The outer half of a robot's camera arm needs a pair of side members, 24 a year. Measure aft and up from the arm's pivot, with the arm folded down. Between them hang two cameras of 0.95 kg, at (618, 4) and (878, −49), and two lamps of 0.9 kg, at (753, 1) and (978, −78). Each is 56 wide over trunnions with M8 threads, is tilted by hand and then clamped. Toward the lens, from 64 to 82 out from the trunnions, the cameras widen to 70 and the lamps to 64; at 42 out, a 15 mm cable gland sticks out sideways over the inboard plate. The tail is 44 across and reaches 34 behind the trunnions. The front two look forward and 32° up, the rear two aft and 72° down.

The arm's inner half is a sheet box, also 56 wide. Its flat sides offer a face from 295 to 390 aft and from −5 to +42 up; a 24 mm pin head sits at (265, −2). A floor of 3 mm sheet joins the pair underneath, and rests on a buffer at 553 aft whose top is at −36.8. Stay below +75. Four 10 mm cables need tying along the way. Allow 1 kg of clinging sludge, and knocks.

Cameras, lamps, sludge and the arm's own sheet weigh about 7 kg beyond the joint and bend it with roughly 23 N m. Two plates of 3.04 mm, 50 high just behind the inner half, see about 9 MPa. That leaves plenty for knocks, so I use thin 304, laser-cut flat and the same for both sides.

Each plate laps the inner half from 311 aft, clear of the pin's head, and is welded there. The lap is 27 mm high. The lower edge runs level at −36.8, where the floor lies on its buffer, and from 781 aft it slopes down to follow the rear camera and lamp.

The four units hang on 9 mm holes, so their M8 screws clamp the trunnions at whatever tilt is set. The room to tilt is small at the front, though. From the angle given, the camera there turns down about 7° before its wide end meets the plates' upper edges. The lamp turns down about 8° before its gland meets the inboard plate, and up only 3° before its tail meets the floor. Beside the front camera and lamp the plate rises in rounded ears, up to 38 above the pivot, each with a 4 mm hole. Slots of 11 × 4 mm take the cable ties, and two 6.6 mm holes take screws for more of them.

The model, in CadQuery:

```python
"""Arm side. y runs aft and z up, with the arm's pivot at y = 22, z = 368; x = 0 is the middle of the plate's thickness."""

import cadquery as cq

T3 = 3.04
T6 = 6.35
T10 = 9.53
CLEAR = {6: 6.6, 8: 9, 10: 11, 12: 13.5}
DECK_Z = 279
DECK_TOP = DECK_Z + T6
RAIL_Z = DECK_TOP + T10
RAIL_TOP = RAIL_Z + T6
REST_H = 30
ARM_FLOOR_Z = RAIL_TOP + REST_H
ARM_KNEE, ARM_TAIL = (803, ARM_FLOOR_Z), (1044, 256)
CAMERAS = [(640, 372, 148), (900, 319, -72)]  # y, z, way of looking from the rear
LAMPS = [(775, 369, 148), (1000, 290, -72)]
ARM_TIE_SCREWS = [(675, 372), (808, 361)]


def plate(*corners):
    """A plate through corners (y, z), or (y, z, radius) where they are rounded."""
    body = cq.Workplane("YZ").polyline([c[:2] for c in corners]).close().extrude(T3 / 2, both=True)
    for y, z, radius in (c for c in corners if len(c) > 2):
        body = body.edges("|X").edges(cq.selectors.NearestToPointSelector((0, y, z))).fillet(radius)
    return body


def holes(d, *points):
    """Cutters for round holes through the plate."""
    return cq.Workplane("YZ").pushPoints(points).circle(d / 2).extrude(T3, both=True)


ears = [c for y, z, _ in (LAMPS[0], CAMERAS[0]) for c in ((y + 22, z + 9), (y + 6, z + 38, 5), (y - 18, z + 9))]
cable_ties = (
    cq.Workplane("YZ")
    .pushPoints(
        [(y, 355) for y in (580, 595, 610, 707, 722, 737)]
        + [(y, 345) for y in (635, 688, 768)]
        + [(826, 350), (845, 327), (872, 338), (917, 323), (955, 310)]
    )
    .slot2D(11, 4, 90)
    .extrude(T3, both=True)
)

result = (
    plate((333, 357, 3), (398, 357), (412, ARM_FLOOR_Z, 4), ARM_KNEE, (*ARM_TAIL, 5), (1064, 288, 5), (815, 366), *ears, (430, 381), (422, 390, 3), (333, 390, 3))
    .cut(holes(CLEAR[8], *[(y, z) for y, z, _ in CAMERAS + LAMPS]))
    .cut(holes(CLEAR[6], *ARM_TIE_SCREWS))
    .cut(holes(4, *[(y + 4, z + 26) for y, z, _ in (LAMPS[0], CAMERAS[0])]))
    .cut(cable_ties)
)
```
